The base carries a fire monitor's turning head on its riser. Heights are from the riser face. Below: 2½ in class 150 flange, bolts clocked either way, 65 mm waterway. Above: a pipe with an M76 × 1.5 thread and 73 mm pilot screws in, its shoulder at 98 and its end at 72. The head's 92 mm bore turns round the outside from 77 up and needs a dust ring.

A 7 mm pin in the head sweeps at height 91, tip radius 42.9. It pushes a loose dog: centred at 270°, 11 mm long, 10.7 high, radii 40.4 to 45.6, with a 2.6 × 2.5 guide tongue below. It travels 14° each way.

Two switch flags go on the neck at 90° and 288°, and a connector plate on the flange at 67.5°. The jet pushes 1,600 N sideways at 308, from any direction. Test at 12 bar, outdoors. 300 a year.

At 300 a year a sand casting in A356 on a straight core suits a flanged pipe, turned all over afterwards. The flange is the standard's 177.8 × 20.7 mm, with eight 19 mm holes where four would do, so either clocking fits.

The neck is 85 mm across, with 10 mm of wall to take the flag screws and two drains. The top is 91.4 mm, 0.3 mm clear of the head's bore all round, and grooved for the dust ring. An 85 mm groove lets the pin pass by 0.4 mm.

At that groove the jet's moment is 1,600 × 0.217 = 347 N m, about 16 MPa on the ring between 85 and 76 mm. The dog's pocket cuts deeper and leaves 2.2 mm beside the thread, though the bonded pipe backs it. A 3 mm track in the pocket's floor guides the dog. Two M6 screws lock the pipe.

CAD program (FreeCAD, mm):

```python
"""Base."""

import math
import FreeCAD as App
import Part
from FreeCAD import Vector

PAN_Z = 110  # above the riser face; the heights of the socket, its grooves and the lock screws count from here
PAN_RANGE = (-180, 180)
OVERRUN = 2  # the hard stops stand so far beyond the range
PAN_STOPS = (PAN_RANGE[0] - OVERRUN, PAN_RANGE[1] + OVERRUN)
WATERWAY = 65
EDGE_BREAK = 0.4  # on cut edges that a hand meets
DUST_GROOVE = (87.6, -30.4, -27)  # O-ring 87 x 2.5, lightly squeezed
PLUG_ANGLE = 90
SOCKET_D, SOCKET_FACE, SOCKET_FLOOR = 91.4, -12, -38.5
SOCKET_THREAD = 76
PILOT_D = 73
SOCKET_RELIEF = (76.6, -30.5, -27)
LOCK_Z = -19
LOCK_ANGLES = (0, 180)
STOP_GROOVE = (85, -23, -15)
STOP_NOSE = 7
DOG_ANGLE, DOG_HALF, DOG_INNER, DOG_OUTER, DOG_CORNER, DOG_HEIGHT, DOG_PLAY = PLUG_ANGLE + 180, 12, 40.4, 45.6, 2.5, 13.2, 0.2
DOG_TRAVEL = PAN_STOPS[1] - 180 + DOG_HALF
TONGUE_HALF, TONGUE_HEIGHT, TRACK_WIDTH = 3.5, 2.5, 3  # the dog's tongue runs in a track, and the shoulder of the screwed-in pipe keeps it there
TRACK_R = DOG_INNER - DOG_PLAY + TRACK_WIDTH / 2
TRACK_HALF = TONGUE_HALF + DOG_TRAVEL - math.degrees(DOG_PLAY / TRACK_R)
FLANGE_D, FLANGE_THICK, FLANGE_PCD, FLANGE_HOLE, FLANGE_HOLES = 177.8, 20.7, 139.7, 19, 8
NECK_D, NECK_TOP, DRAIN_ANGLE, DRAIN_HEIGHTS = 85, 76, 180, (45, 58)
# angle and screw heights of each flag
PAN_FLAG = (288, (62,))  # the home mark: it covers one switch at a time
END_FLAG = (90, (55, 43))  # it covers both switches wholly from before the ends of the travel to the stops
INLET_ANGLE = 67.5
INLET_SCREWS = (56, 76)


def polar(radius, angle, z=0):
    a = math.radians(angle)
    return Vector(radius * math.cos(a), radius * math.sin(a), z)


def radial(angle, radius, z=0):
    """On a round piece, with z pointing outward."""
    turn = App.Placement(Vector(0, 0, 0), App.Rotation(Vector(0, 0, 1), angle))
    return turn * App.Placement(Vector(radius, 0, z), App.Rotation(Vector(0, 1, 0), 90))


TAP_DRILL = {4: 3.3, 5: 4.2, 6: 5}
# place, size, thread depth, drill depth
BASE_HOLES = [
    *[(radial(a, SOCKET_D / 2, PAN_Z + LOCK_Z), 6, 11, 13) for a in LOCK_ANGLES],
    *[(radial(DRAIN_ANGLE, NECK_D / 2, z), 6, 13, 15) for z in DRAIN_HEIGHTS],
    *[(radial(angle, NECK_D / 2, z), 4, 6.1, 7.3) for angle, screws in (PAN_FLAG, END_FLAG) for z in screws],
]
BASE_INLET_HOLES = [(App.Placement(polar(r, INLET_ANGLE, FLANGE_THICK), App.Rotation()), 5, 11.5, 14) for r in INLET_SCREWS]


def turned(profile):
    """A turned piece, from the (diameter, z) corners of its half section."""
    points = [Vector(d / 2, 0, z) for d, z in profile]
    face = Part.Face(Part.makePolygon(points + points[:1]))
    return face.revolve(Vector(0, 0, 0), Vector(0, 0, 1), 360)


def groove(root, z0, z1, mouth):
    """The ring to cut away, with heights from PAN_Z."""
    start = Vector(0, 0, PAN_Z + z0)
    outer = Part.makeCylinder(max(root, mouth) / 2, z1 - z0, start)
    inner = Part.makeCylinder(min(root, mouth) / 2, z1 - z0, start)
    return outer.cut(inner)


def bore(place, d, depth, above=0):
    cylinder = Part.makeCylinder(d / 2, depth + above, Vector(0, 0, -depth))
    return cylinder.transformed(place.toMatrix())


SOCKET_INSIDE = [(SOCKET_THREAD, SOCKET_FACE), (SOCKET_THREAD, SOCKET_RELIEF[1]), (PILOT_D + 1, SOCKET_RELIEF[1]), (PILOT_D, SOCKET_RELIEF[1] - 1), (PILOT_D, SOCKET_FLOOR)]
SOCKET_OUTSIDE = [(SOCKET_D - 2, SOCKET_FACE), (SOCKET_D, SOCKET_FACE - 2)]


def dog_end(way, half, inner, outer, corner):
    """One end of the dog outline, from the inner arc over the rounded corner to the outer arc."""
    side = -way * STOP_NOSE / 2
    y = side - way * corner
    centre = Vector(math.sqrt((inner + corner) ** 2 - y ** 2), y, 0)
    on_arc = centre * (inner / (inner + corner))
    on_side = Vector(centre.x, side, 0)
    middle = (on_arc - centre) + (on_side - centre)
    middle = centre + middle * (corner / middle.Length)
    tip = Vector(math.sqrt(outer ** 2 - side ** 2), side, 0)
    turn = App.Rotation(Vector(0, 0, 1), DOG_ANGLE + way * half)
    return [turn.multVec(p) for p in (on_arc, middle, on_side, tip)]


def dog_outline(half, inner, outer, corner):
    """Part of a ring; each end lies along the stop pin's side when the pin stands so far from the middle."""
    a = dog_end(-1, half, inner, outer, corner)
    b = dog_end(1, half, inner, outer, corner)
    edges = [
        Part.Arc(a[0], a[1], a[2]).toShape(),
        Part.LineSegment(a[2], a[3]).toShape(),
        Part.Arc(a[3], polar(outer, DOG_ANGLE), b[3]).toShape(),
        Part.LineSegment(b[3], b[2]).toShape(),
        Part.Arc(b[2], b[1], b[0]).toShape(),
        Part.Arc(b[0], polar(inner, DOG_ANGLE), a[0]).toShape(),
    ]
    return Part.Face(Part.Wire(edges))


def dog_pocket():
    return dog_outline(DOG_HALF + DOG_TRAVEL, DOG_INNER - DOG_PLAY, DOG_OUTER + 2.4, DOG_CORNER - 0.3)


def track_outline(half, width):
    low, high = DOG_ANGLE - half, DOG_ANGLE + half
    inner, outer = TRACK_R - width / 2, TRACK_R + width / 2
    low_tip = polar(TRACK_R, low) - polar(width / 2, low + 90)
    high_tip = polar(TRACK_R, high) + polar(width / 2, high + 90)
    edges = [
        Part.Arc(polar(inner, low), low_tip, polar(outer, low)).toShape(),
        Part.Arc(polar(outer, low), polar(outer, DOG_ANGLE), polar(outer, high)).toShape(),
        Part.Arc(polar(outer, high), high_tip, polar(inner, high)).toShape(),
        Part.Arc(polar(inner, high), polar(inner, DOG_ANGLE), polar(inner, low)).toShape(),
    ]
    return Part.Face(Part.Wire(edges))


BASE_OUTSIDE = [*[(d, z + PAN_Z) for d, z in SOCKET_OUTSIDE], (SOCKET_D, NECK_TOP + 2), (NECK_D, NECK_TOP - 1), (NECK_D, FLANGE_THICK), (FLANGE_D - 2, FLANGE_THICK), (FLANGE_D, FLANGE_THICK - 1), (FLANGE_D, 0.5), (FLANGE_D - 1, 0)]
BASE_INSIDE = [*[(d, z + PAN_Z) for d, z in SOCKET_INSIDE], (WATERWAY, SOCKET_FLOOR + PAN_Z), (WATERWAY, EDGE_BREAK), (WATERWAY + 2 * EDGE_BREAK, 0)]

base = turned(BASE_OUTSIDE + BASE_INSIDE[::-1])

# round the foot of the neck
foot = [
    e for e in base.Edges
    if isinstance(e.Curve, Part.Circle)
    and abs(e.Curve.Radius - NECK_D / 2) < 1e-4
    and abs(e.Curve.Center.z - FLANGE_THICK) < 1e-4
]
base = base.makeFillet(4, foot)

# socket grooves, stop groove and dog pocket
base = base.cut(groove(*SOCKET_RELIEF, SOCKET_THREAD - 1))
base = base.cut(groove(*DUST_GROOVE, SOCKET_D + 1))
base = base.cut(groove(*STOP_GROOVE, SOCKET_D + 1))
stop_floor = PAN_Z + STOP_GROOVE[1]
pocket = dog_pocket().translated(Vector(0, 0, stop_floor)).extrude(Vector(0, 0, DOG_HEIGHT))
base = base.cut(pocket).removeSplitter()

# track for the dog's tongue
track = track_outline(TRACK_HALF, TRACK_WIDTH).translated(Vector(0, 0, stop_floor - TONGUE_HEIGHT))
base = base.cut(track.extrude(Vector(0, 0, TONGUE_HEIGHT)))

# flange holes
for i in range(FLANGE_HOLES):
    start = polar(FLANGE_PCD / 2, i * 360 / FLANGE_HOLES, -1)
    base = base.cut(Part.makeCylinder(FLANGE_HOLE / 2, FLANGE_THICK + 2, start))
rims = [e for e in base.Edges if isinstance(e.Curve, Part.Circle) and abs(e.Curve.Radius - FLANGE_HOLE / 2) < 1e-4]
base = base.makeChamfer(EDGE_BREAK, rims)

# tapped holes
for place, size, thread, depth in BASE_HOLES + BASE_INLET_HOLES:
    base = base.cut(bore(place, size, thread, 1))
    base = base.cut(bore(place, TAP_DRILL[size], depth))

result = base
Part.show(result)
```
